A slanting beam lies on top of a cross beam in a toy robot, and the two holes to be pinned don't line up. Measured from the lower hole's axis, the upper axis is parallel and 0.80 mm to one side. The joint plane is the height datum. Each beam starts 0.1 mm from it and is 7.8 mm thick, with a 4.9 mm hole counterbored 6.2 x 0.8 mm at both faces.

Design the pin that joins them. The robot's left and right sides are mirror images, and one part must serve both. The robot may be lifted by the slanting beam, which can put 4.5 N along the pin. Children fit and remove it by hand. Indoor use; 100,000 a year.

The 0.80 mm error is ten times the grip of a tight pin, so a straight pin would jam or strain the beam. I give each hole its own half and set the upper half 0.80 mm to one side.

Each half is a 4.98 mm slit tube, 7.9 mm long, with a 5.5 mm lip that snaps into the far counterbore. Its back is ramped so that it pulls out by hand. Each half also has its own 6.0 mm collar, 0.8 mm thick, centred in its own counterbore. Where the two collars meet, their walls still overlap by 0.7 mm at the narrowest.

The pin is round in its holes, so turning it points the offset either way, and one part serves left and right. The builder has to find that direction by eye.

It is moulded in acetal. The offset lies in the parting plane, so two mould halves and a core pin from each end are enough. The gate is on a flat of the lower collar.

The model, in FreeCAD:

```python
"""Offset pin. Snaps into the rear cross beam below and into the diagonal beam above; the upper half is set off toward that beam's hole"""

import math
import FreeCAD as App
import Part
from FreeCAD import Vector

PITCH = 8.0
BRICK, PLATE = 9.6, 3.2
HOLE_D = 4.9
HOLE_Z = 5.8
RECESS_H = 0.8
PIN_D, PIN_BORE, PIN_L = 4.98, 3.0, 7.9
COLLAR_D, COLLAR_FLAT = 6.0, 2.55  # the flat sinks the gate
LIP_D, LIP_FROM, LIP_LAND, LIP_LEAD = 5.5, 7.4, 0.1, 35
LIP_BACK, LIP_BACK_L = 55, 0.25  # a ramp, not a square ledge: a pin is meant to pull out again, at about 40 N
SLIT_W, SLIT_L = 1.2, 6.0
STRIPES = 4
FLANK_Y = [PLATE + (k + 1) * BRICK for k in range(STRIPES)]  # bases of the flank bricks
REAR_PLATE_Y = FLANK_Y[-1] + PLATE
REAR_BEAM_Y = REAR_PLATE_Y + BRICK
DIAGONAL_FRONT, DIAGONAL_REAR = Vector(4 * PITCH, -HOLE_Z, 0), Vector(6 * PITCH, REAR_BEAM_Y - HOLE_Z, 0)
DIAGONAL_ANGLE = math.radians(16)
DIAGONAL_MISS = DIAGONAL_REAR - DIAGONAL_FRONT - Vector(math.sin(DIAGONAL_ANGLE), math.cos(DIAGONAL_ANGLE), 0) * (7 * PITCH)  # its last hole is off the grid
PIN_OFFSET = DIAGONAL_MISS.Length


def gate_flat():
    return Part.makeBox(COLLAR_D, COLLAR_D, 2 * RECESS_H, Vector(COLLAR_FLAT, -COLLAR_D / 2, -RECESS_H))


def lip_outline(z, inset=0):
    r = HOLE_D / 2 - inset
    c = (LIP_D - HOLE_D) / 2
    return Part.Wire([
        Part.LineSegment(Vector(-c, -r, z), Vector(c, -r, z)).toShape(),
        Part.Arc(Vector(c, -r, z), Vector(c + r, 0, z), Vector(c, r, z)).toShape(),
        Part.LineSegment(Vector(c, r, z), Vector(-c, r, z)).toShape(),
        Part.Arc(Vector(-c, r, z), Vector(-c - r, 0, z), Vector(-c, -r, z)).toShape(),
    ])


def snap_end():
    """A pin from the middle of its collar: a slit tube whose lip snaps into the far counterbore. The lip is oval, so that it fits the hole once the slit closes."""
    collar = Part.makeCylinder(COLLAR_D / 2, RECESS_H)
    solids = [Part.makeCylinder(PIN_D / 2, LIP_FROM)]
    for z, height, taper in ((LIP_FROM, -LIP_BACK_L, LIP_BACK), (LIP_FROM, LIP_LAND, 0), (LIP_FROM + LIP_LAND, PIN_L - LIP_FROM - LIP_LAND, LIP_LEAD)):
        inset = abs(height) * math.tan(math.radians(taper))
        solids.append(Part.makeLoft([lip_outline(z), lip_outline(z + height, inset)], True, True))
    pin = collar.multiFuse(solids).removeSplitter()

    bore = Part.makeCylinder(PIN_BORE / 2, PIN_L)
    slit_z = PIN_L - SLIT_L + SLIT_W / 2
    slit = Part.makeBox(SLIT_W, 2 * LIP_D, SLIT_L, Vector(-SLIT_W / 2, -LIP_D, slit_z))
    slit_end = Part.makeCylinder(SLIT_W / 2, 2 * LIP_D, Vector(0, -LIP_D, slit_z), Vector(0, 1, 0))
    return pin.cut(bore).cut(slit.fuse(slit_end).removeSplitter()).removeSplitter()


end = snap_end()
lower = end.rotated(Vector(0, 0, 0), Vector(1, 0, 0), 180)
upper = end.translated(Vector(-PIN_OFFSET, 0, 0))

result = lower.fuse(upper).removeSplitter().cut(gate_flat()).removeSplitter()
Part.show(result)
```
